The painted turret of a robot arm has a 16 mm port in its skirt that customers seldom use. Give it a lid that can be taken off with a hex key.

The port opens in the middle of a flat, milled recess, 51 mm long and 27 mm high with round ends. Two M4 threads lie on the long centre line, 15 mm to each side of the port's centre. Button-head screws are used elsewhere on the arm.

The lid carries no load. The arm works indoors, to IP40, and the lid is in plain view and gets touched. We build 800 arms a year, with one lid each.

A flat plate is enough. It follows the recess as an oval of 50 × 26 mm, with 0.5 mm of gap all round so that it drops in without scraping the paint.

Above and below the port the plate overlaps the metal by 5 mm, which closes the hole well beyond what IP40 asks. The two 4.5 mm screw holes are 30 mm apart.

Stainless 304, 1.5 mm thick, needs no paint or plating, and handling doesn't wear a coating off it. The outline and both holes come from one laser cut. Tumbling then takes the burr off the edges that fingers meet.

The part in build123d (millimetres):

```python
"""Oval plate."""

import math
from collections import namedtuple
from build123d import *

LEAD_IN, EDGE_BREAK = 0.5, 0.3
SLIP = 0.04
PITCH = {3: 0.5, 4: 0.7, 5: 0.8, 6: 1, 8: 1.25, 10: 1, 16: 1.5, 18: 1}
CLEAR = {3: 3.4, 4: 4.5, 5: 5.5, 6: 6.6}
DOWEL_FLOAT = 0.2  # each way along the radius, in a slot beside a close pilot
Holes = namedtuple("Holes", "face spots d depth kind through", defaults=("drill", False))  # kind: drill, tap, ream, sink
Seat = namedtuple("Seat", "face d rise fit cored", defaults=(False, 0))  # round, from its floor up; cored: the opening already there
Pocket = namedtuple("Pocket", "face outline rise")
DowelSlots = namedtuple("DowelSlots", "face spots d depth")  # right through, along the radius
Mouth = namedtuple("Mouth", "face d edge")  # a chamfer on a bore that was cut from the other side
Countersinks = namedtuple("Countersinks", "face spots d")  # they break the edges of holes that a hand meets
BackSinks = namedtuple("BackSinks", "face spots d depth")  # the same on the far mouths, cut through the holes
Z = Vector(0, 0, 1)


def toward(spot):
    return Rot(0, 0, math.degrees(math.atan2(spot[1], spot[0])))


def dowel_slot(d, spots):
    """The pilot centres the piece; the dowel bears on this slot's flanks, and only clocks it."""
    with BuildSketch() as outline:
        with Locations([Pos(*spot) * toward(spot) for spot in spots]):
            SlotCenterToCenter(2 * DOWEL_FLOAT, d + SLIP)
    return outline.face()


OVAL = (50, 26)
OVAL_SCREWS = [(-15, 0), (15, 0)]
OVAL_THICK = 1.5


def rod(plane, d, z0, z1, spot=(0, 0), d1=None):
    """A cylinder or cone along a plane's normal."""
    foot = Plane(plane.from_local_coords((*spot, z0)), plane.x_dir, plane.z_dir)
    return Solid.make_cone(d / 2, d1 / 2, z1 - z0, foot) if d1 is not None else Solid.make_cylinder(d / 2, z1 - z0, foot)


def prism(plane, outline, z0, z1):
    return Solid.extrude(plane.offset(z0) * outline, plane.z_dir * (z1 - z0))


def spun(plane, *runs):
    """A body of revolution about a plane's normal. Each run is a corner (r, z), or a list of them on a smooth curve."""
    edges, last = [], None
    for run in (*runs, runs[0]):
        points = [Vector(r, 0, z) for r, z in (run if isinstance(run, list) else [run])]
        if last is not None and (last - points[0]).length > 1e-6:
            edges.append(Edge.make_line(last, points[0]))
        if len(points) > 1:
            edges.append(Edge.make_three_point_arc(*points) if len(points) == 3 else Edge.make_spline(points))
        last = points[-1]
    return plane * Solid.revolve(Face(Wire(edges)), 360, Axis.Z)


def drilled_depth(holes):
    """How deep the drill's full diameter goes."""
    if holes.through:
        return holes.depth + (3.5 * PITCH[holes.d] if holes.kind == "tap" else 1.5 if holes.kind == "ream" else 0.5)
    return holes.depth + {"tap": 2 * PITCH.get(holes.d, 0), "ream": 0.6}.get(holes.kind, 0)


def drill_size(holes):
    return {"tap": holes.d - PITCH.get(holes.d, 0), "ream": holes.d - 0.2}.get(holes.kind, holes.d)


def machine(cuts):
    """Takes seats, pockets, facings and holes out of the piece that is being built."""
    for cut in cuts:
        if isinstance(cut, Holes):
            r, core, deep = cut.d / 2, drill_size(cut) / 2, drilled_depth(cut)
            full = cut.depth + (2 * PITCH[cut.d] if cut.through and cut.kind == "tap" else 0)
            step = [(r, -full), (core, -full)] if core < r else []
            point = 0 if cut.kind == "sink" else core * math.tan(math.radians(20))
            hole = spun(Plane.XY, (0, 0.2), (r, 0.2), *step, (core, -deep), (0, -deep - point))
            tools = [cut.face.location * Pos(*spot) * hole for spot in cut.spots]
        elif isinstance(cut, Seat) and cut.fit:
            r = cut.d / 2
            tools = [spun(cut.face, (0, 0), (r, 0), (r, cut.rise - LEAD_IN), (r + LEAD_IN, cut.rise), (0, cut.rise))]
        elif isinstance(cut, Mouth):
            tools = [rod(cut.face, cut.d - 1, -cut.edge - 0.5, 0, d1=cut.d + 2 * cut.edge)]
        elif isinstance(cut, DowelSlots):
            tools = [prism(cut.face, dowel_slot(cut.d, cut.spots), -cut.depth, 0)]
        elif isinstance(cut, Countersinks):
            tools = [rod(cut.face, cut.d - 1, -EDGE_BREAK - 0.5, 0, spot, cut.d + 2 * EDGE_BREAK) for spot in cut.spots]
        elif isinstance(cut, BackSinks):
            tools = [rod(cut.face.offset(-cut.depth), cut.d + 2 * EDGE_BREAK + 1, -0.5, EDGE_BREAK + 0.5, spot, cut.d - 1) for spot in cut.spots]
        elif isinstance(cut, Seat):
            tools = [rod(cut.face, cut.d, 0, cut.rise)]
        else:
            tools = [prism(cut.face, cut.outline if isinstance(cut, Pocket) else Face.make_rect(cut.length, cut.width), 0, cut.rise)]
        add(tools, mode=Mode.SUBTRACT)


Flat = namedtuple("Flat", "blank thick cuts", defaults=((),))


def oval_plate(size=OVAL):
    with BuildSketch() as blank:
        SlotOverall(*size)
        with Locations(OVAL_SCREWS):
            Circle(CLEAR[4] / 2, mode=Mode.SUBTRACT)
    return Flat(blank.face(), OVAL_THICK)


shape = oval_plate()

with BuildPart() as piece:
    extrude(shape.blank, shape.thick, dir=Z)
    machine(shape.cuts)

result = piece.part
```
